- Job: a rubbing strip on the side of an underwater vehicle, just ahead of the seam between pressure tube and bow. Two of the four screws that hold the bow on also pass through it.
- Hull: 180 mm in diameter. Datum: the seam.
- Screws: two M4 button heads, 7.6 mm across, 12 mm ahead of the seam, 7 degrees above and below the hull's side.
- A thruster tunnel opens 82 mm ahead of the seam, its mouth 96 mm across. It must stay clear.
- The bow slides off forward for service, once the screws are out.
- Scrapes against boats and quays, salt water, sunlight; 40 a year.

Between the seam and the tunnel's mouth only 34 mm is free on the centre line, and two screws must land there. The strip starts 5 mm ahead of the seam, and its front edge is cut to the mouth's own 96 mm circle. That leaves 29 mm in the middle and 35 mm at the edges.

It is 4.5 mm thick and curved to the hull. The screws lie about 11 mm either side of the middle, so a width of 46 mm runs some 8 mm past their heads. Each head sits on an 8.4 mm seat, sunk 2.8 mm and flat, because a button head would rock on the curve.

The heads set the thickness. They are 2.2 mm high: in a 2 mm strip, with seats 0.3 mm deep, they would stand 1.9 mm proud, scratch the boat and get their sockets burred. In 2.8 mm seats, open to the outside, they lie 0.6 mm under the surface. That leaves 1.7 mm of strip between seat and hull for the screws to clamp, as much as the 2 mm strip would, so they need be no longer.

Black sintered PA12 brings curve, cut-out and seats out of one build, with no paint to scrape off.

The part in build123d (millimetres):

```python
"""Short strip, on the starboard side. x runs forward along the hull's axis, with the seam at x = TUBE_L; y to port, z up."""

import math
from build123d import *

HULL_R = 90
TUBE_L = 470
SHELL_SCREW_IN, SHELL_SCREW_ANGLES = 12, (-7, 7, 173, 187)
STRIP_W, STRIP_T, STRIP_GAP = 46, 4.5, 5
SEAT_DEEP = 2.8  # the button heads, 2.2 high, lie 0.6 under the surface
SIDE_TUNNEL_X = 552
MOUTH_D = 96
DOWN = (Align.CENTER, Align.CENTER, Align.MAX)
CUT = Mode.SUBTRACT


def polar(r, angle):
    return r * math.cos(math.radians(angle)), r * math.sin(math.radians(angle))


def radial(x, angle, r):
    """A place on the hull: z points outward, x forward."""
    return Location(Plane((x, *polar(r, angle)), (1, 0, 0), (0, *polar(1, angle))))


def strip_screws(x):
    return [radial(x, a, HULL_R + STRIP_T - SEAT_DEEP) for a in SHELL_SCREW_ANGLES]


SIDE_TUNNEL = radial(SIDE_TUNNEL_X, 0, 0)


def holes(places, d, depth, above=0):
    """Plain holes, down each place's z."""
    with Locations(*[at * Pos(0, 0, above) for at in places]):
        Cylinder(d / 2, depth + above, align=DOWN, mode=CUT)


def sleeve(x0, x1, r, bore=0, mode=Mode.ADD):
    """A tube along the hull's axis."""
    with BuildSketch(Plane.YZ.offset(x0)) as section:
        Circle(r)
        if bore:
            Circle(bore, mode=CUT)
    extrude(section.sketch, x1 - x0, mode=mode)


def block(x, y, z, mode=Mode.ADD):
    """A box between pairs of coordinates."""
    with Locations((sum(x) / 2, sum(y) / 2, sum(z) / 2)):
        Box(abs(x[1] - x[0]), abs(y[1] - y[0]), abs(z[1] - z[0]), mode=mode)


def strip(x0, x1):
    """A length of the starboard rubbing strip."""
    sleeve(x0, x1, HULL_R + STRIP_T, HULL_R)
    block((x0, x1), (-100, 0), (-STRIP_W / 2, STRIP_W / 2), Mode.INTERSECT)


def strip_holes(places):
    holes(places, 4.5, 4)
    holes(places, 8.4, 0, SEAT_DEEP + 1)  # open to the outside


with BuildPart() as part:
    strip(TUBE_L + STRIP_GAP, SIDE_TUNNEL_X)
    holes([SIDE_TUNNEL], MOUTH_D, 100)
    strip_holes(strip_screws(TUBE_L + SHELL_SCREW_IN)[2:])

result = part.part
```
